The air header of a mobile machine is a square steel tube, 50 mm over the flats, with a 6 mm wall and 9 mm outside corner radii. At two places a solenoid valve screws onto it, over a 20 mm hole in the middle of a flat. The wall is too thin for the valve's thread: M27 × 2, male, 14 mm long, with a 41 mm hexagon behind it that comes down on whatever we provide.

Design the piece that gives the header that thread. It must join the header airtight at 7 bar and stand the spanner. At one of the places a valve and a full oiler of 7 kg in all hang out sideways, with their weight 90 mm from the header at most. Quantity: ten a year.

A short round boss, sawn from 40 mm bar and tapped right through, is all this needs. It is S235, so it welds to the steel header with a ring fillet that also makes the joint airtight.

It is 16 mm long: the valve's 14 mm of thread goes fully home and stops 2 mm above the header's wall. The hexagon then seats on the boss's face.

Forty millimetres leaves 6.5 mm of wall round the M27 thread, and nearly fills the 41 mm hexagon. The header is 50 mm wide, but only 32 mm of that is flat between the corner radii. The boss's edge so runs 4 mm past the flat on each side, where the gap grows to about 1 mm, and the weld fills it. The 5 mm a side that remain for the weld are on the rounded corner.

The hanging parts bring 69 × 0.09 = 6.2 N m, which is small for a weld of this diameter.

The model, in CadQuery:

```python
"""Port boss."""

import cadquery as cq

PORT_D = 27
PORT_BOSS_D = 40
PORT_BOSS_L = 16

result = (
    cq.Workplane("XY")
    .circle(PORT_BOSS_D / 2)
    .circle(PORT_D / 2)
    .extrude(PORT_BOSS_L)
)
```
